Each heater panel has two push buttons, one for cooling and one for recirculation: 300,000 pieces a year. Heights are from the front of the circuit board, towards the driver.

The button sits on the plunger of a latching switch. The plunger is 3 x 2.4 mm and its end is at 14.3 mm when out; it moves 2.5 mm against 4 N. The switch's body is 8.5 mm square and 8.5 mm high. The plunger is too weak to guide the button, and the switch should not take a hard push.

The panel's front has a guide of 18.5 x 11.5 mm from 13.3 to 20.9 mm, with corners of 2.25 mm radius. The button must not fall out through it. Between 8.4 and 11.4 mm it passes an opening of 21.4 x 12 mm in a light guide.

A clear pipe shows the state: 6 x 2 mm, 19 mm long, head 7.2 x 1 mm, flush with the button's face. Its middle is 5.6 mm to one side, its long edge upright.

The guide holds the button square, so I make it a shell of 18 x 11 mm with 0.25 mm of play all round. It is moulded in ABS, with a 1.3 mm skirt and a 1.6 mm face that stands 3 mm out of the panel, and still 0.5 mm when pressed.

Two legs run back from the skirt to 2.5 mm off the board. They meet it at the end of the stroke, so that a hard push goes into the board and not into the switch. As drawn this has no margin: the plunger ends its own 2.5 mm at the same point and stands on the floor of its socket, so with a switch only 0.1 mm too high the push goes into the switch first. Before the button is made, the socket must be deepened from 3 to 3.3 mm; when pressed on, the button then slides down the plunger until its legs touch the board. At their roots they stand 1.2 mm out past the skirt. These ears are wider than the guide and keep the button behind the front.

A central post grips the plunger over 3 mm, in a socket 0.08 mm smaller than the plunger, with a lead-in so that it finds its way when pressed on. Beside it a thicker block holds the light pipe in a 4 mm press seat. All of it draws straight out of the mould, without slides.

CAD program (CadQuery, mm):

```python
"""Button. Its face points to -z; the front of the circuit board is at z = -15.1."""

import cadquery as cq

WALL = 2
RIB = 1.6
DRAFT = 0.6
DEPTH = 34
FRONT = -DEPTH - WALL
BUTTON_SIZE = (18, 11)
PUSH = 2.5
BUTTON_FACE = FRONT - 3
BUTTON_RIM = -27
BUTTON_EAR = 1.2
PIPE_W = 6
PIPE_T = 2
PIPE_HEAD = (7.2, 1)
PIPE_GRIP = 4
TELLTALE_PLACE = (-5.6, 0, BUTTON_FACE)
BOARD_Z = -13.5
BOARD_T = 1.6
BOARD_FRONT = BOARD_Z - BOARD_T
SWITCH = 8.5
PLUNGER = (3, 2.4)
PLUNGER_GRIP = 3


def level(z, x=0, y=0):
    """A horizontal workplane at height z."""
    return cq.Workplane("XY", origin=(x, y, z))


def pipe_seat(place):
    """The press seat of a light pipe, and the recess for its head; the pipe's width runs along y."""
    x, y, head = PIPE_T / 2 - 0.04, PIPE_W / 2 - 0.04, PIPE_HEAD[0] / 2 + 0.05
    seat = cq.Workplane("XY", origin=place).rect(2 * x, 2 * y).extrude(PIPE_GRIP)
    recess = cq.Workplane("XY", origin=place).rect(2 * x, 2 * head).extrude(PIPE_HEAD[1])
    return seat.union(recess)


def button_hollow():
    wall = 1.3
    s = cq.Sketch().rect(BUTTON_SIZE[0] - 2 * wall, BUTTON_SIZE[1] - 2 * wall).vertices().fillet(2 - wall).reset()
    return level(BUTTON_RIM).placeSketch(s).extrude(BUTTON_FACE + RIB - BUTTON_RIM, taper=DRAFT)


def legs(length):
    return (
        level(BUTTON_RIM)
        .rarray(BUTTON_SIZE[0] + 2 * BUTTON_EAR - 1.8, 1, 2, 1)
        .rect(1.8, 5)
        .extrude(length, taper=DRAFT)
    )


floor, seat = BUTTON_FACE + RIB, BOARD_FRONT - SWITCH - PUSH - 0.3

outline = cq.Sketch().rect(*BUTTON_SIZE).vertices().fillet(2).reset()
button = (
    level(BUTTON_RIM)
    .placeSketch(outline)
    .extrude(BUTTON_FACE - BUTTON_RIM, taper=DRAFT)
    .faces("<Z")
    .edges()
    .fillet(1.2)
    .cut(button_hollow())
)

# two legs: their ears keep it behind the fascia, and their feet end the stroke on the board
button = button.union(legs(-BUTTON_EAR)).union(legs(BOARD_FRONT - PUSH - BUTTON_RIM))

x, y = PLUNGER[0] / 2 - 0.04, PLUNGER[1] / 2 - 0.04  # press fit on the switch's plunger, with a lead-in
button = button.union(level(floor).rect(2 * (x + 1.3), 2 * (y + 1.3)).extrude(seat - floor, taper=DRAFT))
button = button.union(level(floor, x=-5.1).rect(6.2, 9).extrude(BUTTON_FACE + PIPE_GRIP - floor, taper=DRAFT))
button = button.cut(level(seat).rect(2 * x, 2 * y).extrude(-PLUNGER_GRIP))
button = button.cut(level(seat).rect(2 * (x + 0.3), 2 * (y + 0.3)).extrude(-0.6, taper=30))
button = button.cut(level(seat - PLUNGER_GRIP).circle(1.1).extrude(floor - seat + PLUNGER_GRIP, taper=DRAFT))
button = button.cut(pipe_seat(TELLTALE_PLACE))

result = button
```
